Close off the end of a drone's right wing, with as little drag as you can, in no more than 130 mm of extra span. Datum: the leading edge at the wing's end, x aft, z up from the chord line.

The section there is cambered, 13% thick, 148 long. The skins' inner faces lie 1.05 mm under its outline and are open ahead of x 100. A 12 mm carbon spar stands out 12 mm at x 25, z 4. The aileron ends 1 mm short of you, and its 2 mm steel hinge wire stands out 7 mm at x 113.5, z 3.2; your piece is the outermost hinge point and must stop the wire.

Air loads reach about 10 N. It will get knocked in the van and on landing.

A raked tip that turns up has a double curve and a hollow inside, and only 150 a year are needed. Sintered PA12 makes it in one piece without tools, and is tough enough for knocks. It is painted with its fits masked.

The tip adds 112 mm of span. Its leading edge sweeps back until the chord is only 19 mm, while the section rises 39 mm and rolls by 50°. The front part is hollow with a 1.3 mm wall; the thin rear stays solid.

A spigot reaches 7 mm into the skins for the bond. A 15 mm boss holds the spar's end in a 12.2 mm hole, so the load goes into the spar as well as the skins. The hinge wire runs in a brass bush, bonded into a 3.2 mm bore since a sintered one is no fit, and ends in a blind hole behind it.

The model, in CadQuery:

```python
"""Right wing tip. x runs aft, y out along the wing, z up; the brief's datum, the leading edge at the wing's end, lies at (-3, 1140, 0)."""

import math
import cadquery as cq

SEAM = 0.09  # half of the bond line between two half shells
BOND = 0.19  # bond line between a skin and what lies in it
PLY = 3
HINGE_BUSH_D, HINGE_BUSH_LENGTH = 3, 3
BUSH_BOND = 0.1
PANEL_ROOT, PANEL_TIP = (80, -114, 186), (1140, -3, 145)
PANEL_THICKNESS, PANEL_CAMBER, PANEL_EDGE, PANEL_WALL = 0.13, 0.035, 0.8, 1.05
WING_END = PANEL_TIP[0]
JOINT = 0.1  # half of the gap at a field joint
WING_TIP = [(1140, -3, 145, 0, 0), (1170, 1, 144, 0.3, 2), (1198, 10, 144, 2.5, 12), (1222, 30, 149, 10, 30), (1238, 66, 158, 24, 44), (1247, 112, 165, 34, 49), (1252, 150, 169, 39, 50)]
OUTER_SPAR, OUTER_SPAR_D, OUTER_SPAR_SPAN = (22, 4), 12, (562, 1152)
AILERON_INNER, AILERON_OUTER, AILERON_WEB = (110.5, 637), (110.5, WING_END), 11
HINGE_BORE = 2.5
HINGE_SEAT = 7


def spanwise(d, at, y0, y1):
    """A cylinder along y through the point (x, z) of a section."""
    return cq.Workplane("XZ", origin=(at[0], y0, at[1])).circle(d / 2).extrude(y0 - y1)


def window(at, size, radius, y0, y1):
    """A rounded rectangle about (x, z), drawn out along y."""
    return (
        cq.Workplane(origin=(at[0], (y0 + y1) / 2, at[1]))
        .box(size[0], y1 - y0, size[1])
        .edges("|Y")
        .fillet(radius)
    )


def blend(rows, x):
    """The sizes at x, on smooth curves through the rows that never overshoot them."""
    k = max(0, min(len(rows) - 2, sum(row[0] <= x for row in rows) - 1))
    step = lambda i: rows[i + 1][0] - rows[i][0]
    rate = lambda i, c: (rows[i + 1][c] - rows[i][c]) / step(i)

    def slope(i, c):
        if i in (0, len(rows) - 1):
            return rate(min(i, len(rows) - 2), c)
        a, b = rate(i - 1, c), rate(i, c)
        mean = (a * step(i) + b * step(i - 1)) / (step(i - 1) + step(i))
        return math.copysign(min(abs(mean), 3 * abs(a), 3 * abs(b)), a) if a * b > 0 else 0

    t, h = (x - rows[k][0]) / step(k), step(k)
    return [(1 + 2 * t) * (1 - t) ** 2 * rows[k][c] + t * (1 - t) ** 2 * h * slope(k, c) + t * t * (3 - 2 * t) * rows[k + 1][c] + t * t * (t - 1) * h * slope(k + 1, c)
            for c in range(1, len(rows[0]))]


def stations(a, b, count):
    """Places from a to b that lie closer toward both ends."""
    return [a + (b - a) * (0.2 * k / (count - 1) + 0.4 * (1 - math.cos(math.pi * k / (count - 1)))) for k in range(count)]


def naca(u):
    """Half thickness over thickness, and camber over its greatest value, at the share u of the chord."""
    return 5 * (0.2969 * u**0.5 - 0.126 * u - 0.3516 * u**2 + 0.2843 * u**3 - 0.1036 * u**4), (0.8 * u - u * u) / 0.16 if u < 0.4 else (0.2 + 0.8 * u - u * u) / 0.36


def edges_at(y):
    """Leading and trailing edge at y."""
    share = (y - PANEL_ROOT[0]) / (PANEL_TIP[0] - PANEL_ROOT[0])
    return [a + (b - a) * share for a, b in zip(PANEL_ROOT[1:], PANEL_TIP[1:])]


def foil_point(lead, trail, t, side, depth=0):
    """(x, z) on the upper (side 1) or lower (side -1) face of a section; t runs from its nose to its tail."""

    def at(t):
        half, camber = naca(t * t)
        return cq.Vector(lead + (trail - lead) * t * t, (trail - lead) * (PANEL_CAMBER * camber + side * PANEL_THICKNESS * half) + side * (PANEL_EDGE * t * t + SEAM))

    way = (at(min(t + 1e-4, 1)) - at(max(t - 1e-4, 0))).normalized() if t else cq.Vector(0, side)
    point = at(t) + cq.Vector(way.y, -way.x) * (side * depth)
    return point.x, point.y


def skin_height(x, y, side):
    lead, trail = edges_at(y)
    return foil_point(lead, trail, math.sqrt((x - lead) / (trail - lead)), side)[1]


def foil_ring(lead, trail, depth=0, share=1.0):
    """(x, z) from the lower trailing edge round the nose to the upper one, over a share of the chord."""
    lower, upper = ([foil_point(lead, trail, math.sqrt(share) * k / 16, side, depth) for k in range(17)] for side in (-1, 1))
    return lower[:0:-1] + [(upper[0][0], 0)] + upper[1:]


def foil(plane, ring):
    """The section as a closed wire on a plane."""
    return cq.Workplane(plane).spline(ring, parameters=list(range(len(ring)))).close()


def tip_body(rows, y0, y1, depth=0, share=1.0):
    """A raked tip that rolls upward."""
    sections = []
    for y in stations(y0, y1, 14):
        lead, trail, rise, roll = blend(rows, y)
        lead += 2 * depth
        roll = math.radians(roll)
        plane = cq.Plane(origin=(0, y, rise), xDir=(1, 0, 0), normal=(0, -math.cos(roll), -math.sin(roll)))
        sections.append(foil(plane, foil_ring(lead, trail, depth, share)).val())
    return cq.Workplane(obj=cq.Solid.makeLoft(sections))


def hinge_point(x, y):
    return cq.Vector(x, y, sum(skin_height(x, y, side) for side in (1, -1)) / 2)


def hinge_end():
    """At the hinge's outer end, with the normal along it."""
    end = hinge_point(*AILERON_OUTER)
    return cq.Plane(origin=end, xDir=(1, 0, 0), normal=end - hinge_point(*AILERON_INNER))


def lightening(y, x0, x1, rim=4.5):
    """A window (centre, size, radius) that leaves a rim under both skins."""
    top = min(skin_height(x, y, 1) for x in (x0 + 2, x1 - 2)) - rim
    bottom = max(skin_height(x, y, -1) for x in (x0 + 2, x1 - 2)) + rim
    return ((x0 + x1) / 2, (top + bottom) / 2), (x1 - x0, top - bottom), min(4, (top - bottom) / 2 - 0.5)


RIB_END = AILERON_OUTER[0] - AILERON_WEB - PLY / 2 - 0.1  # where a rib meets the web


def tip(rows, hollow_to, way):
    """A hollow tip with a spigot for the skins and a seat for the hinge wire; way: from and to of the opening in its root."""
    start = rows[0][0]

    spigot_ring = foil_ring(*edges_at(start), PANEL_WALL + BOND + 0.1, 0.95)
    spigot = (
        foil(cq.Plane.named("XZ", (0, start + 1, 0)), spigot_ring)
        .extrude(HINGE_SEAT + 1)
        .intersect(cq.Workplane(origin=(-100, 0, -30)).box(RIB_END + 100, start + 5, 60, centered=False))
    )

    end = hinge_end()
    bore = cq.Workplane(end).circle(HINGE_BORE / 2).extrude(HINGE_SEAT + 0.3)
    bush_seat = (
        cq.Workplane(end)
        .workplane(offset=-1)
        .circle(HINGE_BUSH_D / 2 + BUSH_BOND)
        .extrude(1 + JOINT + HINGE_BUSH_LENGTH)
    )

    return (
        tip_body(rows, start + 0.05, rows[-1][0])
        .union(spigot)
        .cut(tip_body(rows, start + 2.5, hollow_to, 1.3, 0.68))
        .cut(window(*lightening(start, *way, 2.6), start - HINGE_SEAT, start + 4))
        .union(spanwise(OUTER_SPAR_D + 3, OUTER_SPAR, start + 1, OUTER_SPAR_SPAN[1]))
        .cut(spanwise(OUTER_SPAR_D + 0.2, OUTER_SPAR, start - HINGE_SEAT, OUTER_SPAR_SPAN[1] + 0.5))
        .cut(bore.union(bush_seat))
    )


result = tip(WING_TIP, 1226, (33, 88))
```
